- Lies behind the air vents of a robot's controller housing. Fingers must not reach in, and warm air must get out without a fan.
- Datum: the middle of the sharp corner in which the outsides of the housing's top and of the sloping steel face that holds the vents would meet. The face's own edge is 1.5 mm down the slope from it.
- Vents: 27 round holes of 11 mm in six rows, 4 and 5 in turn, 13.1 apart. The first row is 22 mm down the slope and the rows are 11.35 apart.
- Free flat area behind them: 14.5 to 102 down the slope, from 46 on one side of the middle to 34 on the other. Flanges and bends lie beyond. Within it the face has one more hole, of 4 mm, 91 down the slope and 35 from the middle, on the 46 side.
- Must be earthed through the face.
- 4,000 a year, dry indoor air.

The screen has to stop fingers and still pass air, so I put slots only where there are vents and leave the rest solid for stiffness and fixing.

Behind each hole lie five slots, 9.6 x 1.2 mm, at 2.2 mm pitch. About 50 of each hole's 95 mm² stays open, some 1,350 mm² in all. No finger passes 1.2 mm.

It is a flat piece of 0.8 mm DC01, 81 x 76 mm, laser-cut with all its slots. It runs from 15.5 to 96.5 down the slope and from 43 to 33 across, just clear of the flanges. That leaves solid rims of about 12 mm on one side and at the bottom, and patches beside the short rows. There it can be spot welded to the steel face, which also earths it. The corner where the two rims meet covers the face's 4 mm hole, so no weld goes there.

The part in build123d (millimetres):

```python
"""Vent screen."""

import functools
import math
from build123d import *

def polygon(points, plane=Plane.XY):
    return Face(Wire.make_polygon([plane.from_local_coords(p) for p in points]))


def rounded(points):
    """A polygon whose corners (x, y, r) have that radius."""
    face = polygon([p[:2] for p in points])
    for x, y, r in [p for p in points if len(p) > 2]:
        face = face.fillet_2d(r, [face.vertices().sort_by_distance((x, y, 0))[0]])
    return face if face.normal_at().Z > 0 else -face


def cornered(x0, x1, y0, y1, r):
    return [(x0, y0, r), (x1, y0, r), (x1, y1, r), (x0, y1, r)]


VENT_D, VENT_PITCH, VENT_FIRST = 11, 13.1, 22
VENTS = [(VENT_FIRST + row * VENT_PITCH * math.sqrt(3) / 2, (k - (3 + row % 2) / 2) * VENT_PITCH) for row in range(6) for k in range(4 + row % 2)]
SCREEN_BOX, SCREEN_THICK, SCREEN_SLOT, SCREEN_PITCH = (15.5, 96.5, -43, 33), 0.8, (9.6, 1.2), 2.2


@functools.cache
def make_vent_screen():
    """x runs down the slope from the datum and y across it, the 46 side being -y; the side at z = 0.8 lies on the back of the vented face."""
    with BuildPart() as part:
        with BuildSketch():
            add(rounded(cornered(*SCREEN_BOX, 2)))
            with Locations(*VENTS), GridLocations(0, SCREEN_PITCH, 1, round(VENT_D / SCREEN_PITCH)):
                Rectangle(*SCREEN_SLOT, mode=Mode.SUBTRACT)
        extrude(amount=SCREEN_THICK)
    return part.part


result = make_vent_screen()
```
